Three screw terminals of a 10 A wall-box breaker each need a conductor that links the clamped supply or load wire to a lead inside, 300,000 a year in all. With the M3 screw pressing up from below, and its point of contact as datum, a steel cage 4.6 mm wide inside and 6 mm long, centred on the screw, clamps a 1.5 to 4 mm² wire from the rear onto the part's upper side, while the inner lead (1.2 mm in diameter or 1 mm²) is welded to a level face 8.2 mm up, between 3 mm in front of the screw's axis and 0.4 mm behind it. A case wall between the two places stands 3.1 to 4.3 mm in front of the axis and continues rearward as a shelf 5.35 to 7.05 mm up, and a case rib 6.2 mm in front stops the part when a wire is pushed in.

The cage slides where a lead would otherwise be welded, so the weld face has to lie beyond it. A strip folded to a hook goes round the case wall and puts that face 8.2 mm above the screw's point. The hook is open to the rear, where the cage slides on and the wire enters.

It is blanked from 1 mm copper and bent twice at 0.8 mm inside radius. The 4.4 mm width leaves 0.1 mm per side in the cage, and 10 A / 4.4 mm² is only 2.3 A/mm². The clamped leg reaches 3 mm behind the screw, to the end of the cage, so the wire is backed along the full clamp.

The upright part lies 5.05 to 6.05 mm in front of the axis, 0.15 mm from the rib that stops it. The upper leg clears the shelf by 0.15 mm and has nearly 5 mm of flat length for the weld.

CAD program (OpenSCAD, mm):

```openscad
// Tongue. x runs to the rear, y up and z across the strip.
// The screw's point of contact is at x = 39.3, y = -12.4, z = 0.

$fn = 96;

STRIP_T = 1;
STRIP_R = 0.8;
TONGUE_W = 4.4;
TONGUE_Z = 11.9;
TONGUE = [[42.3, -TONGUE_Z], [33.75, -TONGUE_Z], [33.75, -4.7], [40, -4.7]];

module rounded(r) {
    offset(r = r) offset(delta = -r) children();
}

// The section of a strip that is bent along a centre line:
// a U that is open towards +x, with legs of their own lengths.
module bent(line, thickness, radius) {
    spare = 5 * (radius + thickness);
    far = max(line[0].x, line[3].x) + spare;
    middle = (line[1].y + line[2].y) / 2;
    height = line[2].y - line[1].y + 2 * thickness;

    difference() {
        // A closed band, with its far side beyond the ends of the legs
        rounded(radius + thickness)
            offset(delta = thickness / 2)
                polygon([[far, line[0].y], line[1], line[2], [far, line[3].y]]);
        rounded(radius)
            offset(delta = -thickness / 2)
                polygon([[far, line[0].y], line[1], line[2], [far, line[3].y]]);

        // The ends of the lower and the upper leg
        translate([line[0].x, middle - height])
            square([2 * spare, height]);
        translate([line[3].x, middle])
            square([2 * spare, height]);
        // The far side, where the two cuts meet
        translate([max(line[0].x, line[3].x), middle - height])
            square([2 * spare, 2 * height]);
    }
}

linear_extrude(TONGUE_W, center = true)
    bent(TONGUE, STRIP_T, STRIP_R);
```
